A small tracked vehicle has a 3 mm aluminium deck with a gasketed hatch over an opening. A payload standing behind the opening bends the deck's rim down, away from the hatch. This part stiffens that rim from below.

- Datum: the deck's underside, at the middle of the opening's rear edge. The opening is 295 mm wide.
- The deck rests on side ledges from 174 mm either side of the middle; flanges below reach in to 166 mm.
- Load: 200 N at mid-width. The rim may sag 0.6 mm at most, since the gasket is squeezed by only 1 mm.
- Keep the opening free. Threaded inserts, 9 mm in diameter, hang 10.5 mm behind it at ±158 mm.
- Cables run below: stay within 25 mm of the deck.
- The deck's gloss top face must show no holes or marks.
- Dry interior; 150 a year.

The job is stiffness in little height, so I saw a length of 6063-T6 channel, 30 mm wide, 20 mm high and 2 mm thick. No other work is needed.

Its back lies against the deck and its legs point down. That gives a second moment of area of about 5,240 mm⁴, some 78 times that of a 30 mm strip of the deck itself. Taken as a beam over the 348 mm between the ledges, it sags 200 × 348³ / (48 × 70,000 × 5,240) = 0.48 mm, inside the 0.6 mm allowed. The stress is about 45 MPa.

The length is 326 mm, which leaves 3 mm to each flange so that the deck drops in freely. The broad flat back is the glue face: a bonded beam needs no holes and leaves the gloss side unmarked.

CAD program (FreeCAD, mm):

```python
"""Deck beam. A channel bonded under the deck, so that the payload does not bend the rim away from the hatch.

Drawn upside down, with its legs toward +Z. The origin is the middle of the glue face; in place it lies 32.5 behind
the brief's datum, so that the front leg stands 2.5 clear of the threaded inserts.
"""

import FreeCAD as App
import Part
from FreeCAD import Vector

BEAM_L = 326
RIB_W = 30
RIB_H = 20
RIB_T = 2


def channel_section(x):
    """Its back lies at z = 0."""
    outer = RIB_W / 2
    inner = outer - RIB_T
    points = [
        (-outer, 0),
        (outer, 0),
        (outer, RIB_H),
        (inner, RIB_H),
        (inner, RIB_T),
        (-inner, RIB_T),
        (-inner, RIB_H),
        (-outer, RIB_H),
        (-outer, 0),
    ]
    return Part.Face(Part.makePolygon([Vector(x, y, z) for y, z in points]))


beam = channel_section(-BEAM_L / 2).extrude(Vector(BEAM_L, 0, 0))

result = beam
Part.show(result)
```
